A saw carriage hangs on the rear wall of a long hollow beam. Inside, cross walls must keep the beam's section square. Datum: the centre of the beam's section.

- Beam inside: 294 mm deep, 309 mm high, corners of 10 mm radius. It consists of two folded halves, closed from front and rear over the cross walls.
- Rails on the rear wall, 112.5 mm above and below centre. The carriage pulls the upper one outwards with up to 2.5 kN and pushes the lower one in.
- Cables and tubes up to 14 mm thick run through lengthwise, as far as 97 mm above and 75 mm in front of the centre.
- Positions along the beam: 300, 900 and 1,495 mm to either side of the middle.
- Welded to the front half before the rear half closes the beam; the rear wall can't be welded to it afterwards.
- 360 a year.

The two rails try to rack the beam's rectangle into a parallelogram, and a plate across the section resists that in its own plane. I laser-cut it from 6 mm S235, thick enough to weld to the beam's front half.

Outside it measures 294 x 307.6 mm. The full depth reaches from the front wall to the rear wall, which bears on it without a weld. In height it has 0.7 mm of play above and below, because folded halves vary and must slide over all the plates at once. The 10 mm corners match the beam's bends.

The lines need a passage, so I cut a window of 250 x 250 mm. It reaches 125 mm from the centre, past the highest line at 97 mm. What remains is a frame 22 mm wide at front and rear and 28.8 mm at top and bottom. Such a frame bends mostly at its corners, so the window's corners get a 60 mm radius. How far the rear wall gives under 2.5 kN is still to be measured.

The model, in CadQuery:

```python
"""Beam diaphragm."""

import cadquery as cq

BEAM_D = 310
BEAM_H = 325
BEAM_T = 8
BEAM_R = 10
RIB_T = 6
RIB_WINDOW = 250
RIB_WINDOW_R = 60
RIB_PLAY = 0.7  # above and below each diaphragm, so that the folded halves go over it


def make_beam_diaphragm():
    rib = (
        cq.Workplane("XY")
        .box(RIB_T, BEAM_D - 2 * BEAM_T, BEAM_H - 2 * (BEAM_T + RIB_PLAY))
        .edges("|X")
        .fillet(BEAM_R)
    )
    window = (
        cq.Workplane("XY")
        .box(RIB_T, RIB_WINDOW, RIB_WINDOW)
        .edges("|X")
        .fillet(RIB_WINDOW_R)
    )
    return rib.cut(window)


result = make_beam_diaphragm()
```
